In our spinning-disc spray nozzle the liquid runs through a shallow cap screwed under the motor housing. Seal the joint, and keep liquid out of the motor above.

All positions are from the nozzle's axis. The two flat faces share one outline: a 68 mm disc with a 16 mm wide ear, rounded about a point 41 mm to one side. The cap's rim is only 2.2 mm wide. Four M3 screws at ±13, ±13 pull it up, each through a boss in the cap. When tight, the faces stand 0.8 mm apart.

The liquid enters at the ear's centre through an M10 port in the housing. On the axis a fixed 12 mm boss of the motor comes down through the housing into the wet space.

Pesticides here often contain oils and solvents. Pressure is about 0.5 bar. Four per aircraft, 12,000 a year.

A rim seal alone would leave the screw holes and the gap round the motor's boss open to the liquid. So the gasket covers the whole face, outline and ear alike, and one flat piece seals the rim and the screw holes. The gap round the boss gets a second seal, an O-ring.

Oils and solvents swell EPDM, which leaves FKM. It is cut from 1 mm sheet on a steel-rule die. In the 0.8 mm gap it is squeezed by a fifth, enough for half a bar without bowing the cap between its screws.

The centre hole is 11.4 mm on a 12 mm boss. The rubber stretches round the boss and holds back what splashes up from the cap. The screw holes are 3.4 mm and lie between the bosses and the housing, where they are pressed tight. At the port the hole is 10.4 mm, a little larger than the thread, so that no edge hangs into the flow.

The gasket alone doesn't keep the motor dry. The liquid comes in through the housing, above the rubber, and the cap presses the rubber only at its rim and bosses. Over the 30 mm from the port to the motor's boss it lies loose, so liquid can creep over it and up round the boss. So the housing's designer is asked for a recess round the boss, 16 mm across and 1.1 mm deep, on the motor's side of the 3 mm floor, which leaves 1.9 mm under it. In the recess lies a 13 x 1.5 mm FKM O-ring. The four screws pull the motor down on it and squeeze it by 0.4 mm, about a quarter. The housing doesn't have this recess yet, and until it does, liquid can reach the motor, so no nozzle should be made before then. The model below is of the gasket alone.

The model, in build123d:

```python
"""Nozzle gasket."""

from build123d import *

FOUR = ((1, 1), (-1, 1), (-1, -1), (1, -1))
NOZZLE_D = 66
INLET_X = -41
INLET_THREAD = 10
NOZZLE_SCREWS = [(13 * a, 13 * b) for a, b in FOUR]


def level(z):
    return Plane.XY.offset(z)


def circles(d, spots=((0, 0),), plane=Plane.XY):
    with BuildSketch(plane) as sketch:
        with Locations(*spots):
            Circle(d / 2)
    return sketch.sketch


GASKET_T = 1


def foot_plan(z, wall=0):
    """The nozzle's foot, with the ear for its inlet."""
    with BuildSketch(level(z)) as plan:
        Circle(NOZZLE_D / 2 + 1 - wall)
        SlotCenterPoint((INLET_X / 2, 0), (INLET_X, 0), 16 - 2 * wall)
        fillet(plan.vertices().filter_by(lambda v: -35 < v.X < -25), 2 + wall)
    return plan.sketch


with BuildPart() as gasket:
    extrude(foot_plan(0), GASKET_T)
    for d, spots in ((3.4, NOZZLE_SCREWS), (11.4, [(0, 0)]), (INLET_THREAD + 0.4, [(INLET_X, 0)])):
        extrude(circles(d, spots), GASKET_T, mode=Mode.SUBTRACT)

result = gasket.part
```
